The job is a dry bearing between a polished 13 mm steel ball and the aluminium eye of a robot's rod. No grease, no seal, dry hall.

The eye has a 15 mm bore that ends in a step 2.7 mm past the ball's centre, on the side away from the ball's neck. The eye is 7 mm wide and centred on the ball. The rod's force, up to 450 N, always acts in the eye's mid-plane, and must not be able to push the joint off the ball. A light spring only keeps the eye's step against this part.

Fitters put this part onto the ball by hand, then press the eye over it. Play in the finished joint should be a few hundredths of a millimetre. Twelve go into each robot, so 3,600 a year.

Acetal slides on steel without grease and springs enough to snap over a ball. It is turned from rod with the cup toward the tool, so no mould is needed.

The force acts at the ball's equator, so the cup must bear on both sides of it. It runs from 2.7 mm on the step's side to 1 mm past the equator toward the neck. The mean pressure is 450 / (13 x 3.7) = 9 MPa.

That 1 mm wrap makes the mouth 12.93 mm wide, 0.07 less than the ball: a thumb can push it on, helped by a tapered lead-in. Once the eye is pressed over it, the lip is backed by metal and can't open.

The outside is 15.05 mm, a 0.05 press in the bore. This closes the cup's 0.08 mm of play to about 0.03. The wall at the equator is 1 mm.

The model, in OpenSCAD:

```openscad
// Liner.

$fn = 180;

BALL_D = 13;
LINER_D = 15;
LINER_FROM = -2.2;
LINER_STEP = 2.7;
CUP_WRAP = 1;
CUP_LEAD = 20;
BALL_PLAY = 0.08;
LINER_PRESS = 0.05;  // the press fit closes the cup by 0.05 of its play

LINER_R = (LINER_D + LINER_PRESS) / 2;
CUP_R = (BALL_D + BALL_PLAY) / 2;
LINER_OUTSIDE = [
    [LINER_R, LINER_FROM],
    [LINER_R, LINER_STEP - 0.3],
    [LINER_R - 0.3, LINER_STEP]
];
CUP_LIP_R = sqrt(pow(CUP_R, 2) - pow(CUP_WRAP, 2));
CUP_MOUTH = [
    [CUP_LIP_R, -CUP_WRAP],
    [CUP_LIP_R - (LINER_FROM + CUP_WRAP) * tan(CUP_LEAD), LINER_FROM]
];

// The ball's seat, from the top face down to the lip
CUP_STEPS = 24;
CUP_TOP_A = asin(LINER_STEP / CUP_R);
CUP_LIP_A = asin(-CUP_WRAP / CUP_R);
CUP_SEAT = [
    for (i = [0 : CUP_STEPS - 1])
        let (a = CUP_TOP_A + (CUP_LIP_A - CUP_TOP_A) * i / CUP_STEPS)
            CUP_R * [cos(a), sin(a)]
];

module liner() {
    rotate_extrude()
        polygon(concat(LINER_OUTSIDE, CUP_SEAT, CUP_MOUTH));
}

liner();
```
